- Job: one of two carrying handles on the sides of a benchtop bioreactor. With a full batch and its jacket drained, it weighs about 70 N, and one handle may have to take all of it.
- Datum: the vessel's axis and the underside of the 10 mm plate that carries the handle.
- The plate's side has one wide notch. Its two end corners have 5 mm radius, centred at x = 88, y = ±39.5 mm.
- In each corner an M4 hole is tapped 5 mm above the datum. It runs toward the point x = 84, y = ±55 mm, and its screw enters from between the corners.
- A round lid, 160 mm across with its top at 29 mm, lifts straight up past the handle. Fingers must fit over it.
- The whole stand goes into a steam basket 250 mm across, at 121 °C.
- Yearly need: 600.

A bare hand lifts 70 N here, and the handle is steamed with the stand, so it is one piece of 10 mm 304 rod, bent twice and polished. There are no joints to trap water.

The rod fits the notch's 5 mm corners directly. Its legs stand 79 mm apart and end flush with the plate's underside. The inner side passes the lid's edge by 88 - 5 - 80 = 3 mm.

The grip's centre is 61.5 mm up, which leaves 27.5 mm between lid and grip for the fingers. The bends have a 10 mm centreline radius and keep 59 mm of the grip straight.

Taken as a simple beam, the grip sees 70 x 79 / 4 = 1,380 N mm. On a section modulus of 98 mm³ that is 14 MPa, far below what 304 yields at.

Each leg has a 4.3 mm cross hole, 5 mm from its end. It is turned 14.5° from the line between the legs, to follow the tapped hole.

CAD program (build123d, mm):

```python
"""Handle. The origin is midway between the legs, 88 mm out from the vessel's axis, level with the plate's underside; x points outward."""

from math import atan2, degrees
from build123d import *

POST_X = 84
POST_Y = 55
HANDLE_D, HANDLE_X, HANDLE_Y, HANDLE_H, HANDLE_BEND, HANDLE_SCREW_Z = 10, 88, 39.5, 61.5, 10, 5
CUT = Mode.SUBTRACT


def radial(r, angle, z):
    """A place at radius r whose z axis points outward."""
    return Rot(0, 0, angle) * Pos(r, 0, z) * Rot(0, 90, 0)


def handle_screw_axis(sx, sy):
    """At the middle of a handle's leg, measured from the vessel's axis, pointing away from the point that the plate's tapped hole runs toward."""
    return Pos(sx * HANDLE_X, sy * HANDLE_Y) * radial(0, degrees(atan2(sy * (HANDLE_Y - POST_Y), sx * (HANDLE_X - POST_X))), HANDLE_SCREW_Z)


HANDLE_PATH = [(0, -HANDLE_Y, 0), (0, -HANDLE_Y, HANDLE_H), (0, HANDLE_Y, HANDLE_H), (0, HANDLE_Y, 0)]
HANDLE_HOLES = [Pos(-HANDLE_X, 0) * handle_screw_axis(1, side) for side in (-1, 1)]

with BuildPart() as handle:
    with BuildLine():
        FilletPolyline(*HANDLE_PATH, radius=HANDLE_BEND)
    with BuildSketch(Location((0, -HANDLE_Y, 0))):
        Circle(HANDLE_D / 2)
    sweep()
    with Locations(*HANDLE_HOLES):
        Cylinder(4.3 / 2, 2 * HANDLE_D, mode=CUT)

result = handle.part
```
